Two flat plates form the floor and roof of a drone's hub, with their facing sides 87 mm apart. Twelve identical supports tie them together; that makes 2,400 a year.

Each support stands square between the plates. An M3 × 6 button screw, set in thread lock, comes through a 1.52 mm plate at either end, and both screws must come out again for repairs. The nearest neighbour is a screw head, 6.8 mm from the support's axis. For the load, take someone lifting the whole 20 kg machine by the roof plate, with four supports carrying it: about 50 N of pull each. The hub is open to chemical mist.

The length must be right on all twelve, or the roof plate is pulled out of flat. A turned part gives two square faces 87 mm apart, so I turn it from 6.35 mm 6061-T6 bar and leave the bar's own surface as the outside, but for two flats. Its radius of 3.2 mm stays 3.6 mm clear of the neighbouring screw head.

The screws put 6 − 1.52 = 4.5 mm of thread into each end. I tap 7 mm deep in a 10 mm drilled hole, so a screw never bottoms and the tap has room for chips. The middle stays solid, as boring it through would be slow at this length.

The flats are for repairs: a support that is round all over can turn along with a locked screw, and a spanner finds no hold. I mill them at mid-length, 8 mm long and 5.4 mm apart, so that a 5.5 mm spanner slips on easily. Each goes just under 0.5 mm deep into the solid bar, which leaves more metal there than round the threads. The neighbouring screw head sits near the floor, well below the spanner.

Round an M3 thread 24.6 mm² remains, so 50 N means 2 MPa. The diameter is there for the thread and for a steady seat. Black anodising protects it.

The part in CadQuery (millimetres):

```python
"""Column."""

import cadquery as cq

M3 = 3
M3_PITCH = 0.5
CHEEK_H = 87  # between the floor and roof plates
COLUMN_D = 6.35
COLUMN_THREAD = 7
COLUMN_DRILL = 10
COLUMN_FLATS = 5.4  # across the flats, for a 5.5 spanner
COLUMN_FLAT_L = 8

column = (
    cq.Workplane("XY")
    .circle(COLUMN_D / 2)
    .extrude(CHEEK_H)
    .faces(">Z")
    .workplane()
    .cboreHole(M3 - M3_PITCH, M3, COLUMN_THREAD, depth=COLUMN_DRILL)
    .faces("<Z")
    .workplane()
    .cboreHole(M3 - M3_PITCH, M3, COLUMN_THREAD, depth=COLUMN_DRILL)
)
flats = (
    cq.Workplane("XY", origin=(0, 0, CHEEK_H / 2))
    .rarray(1, COLUMN_FLATS + COLUMN_D, 1, 2)
    .box(COLUMN_D, COLUMN_D, COLUMN_FLAT_L)
)
column = column.cut(flats)  # hold the column while a locked screw is turned

result = column
```
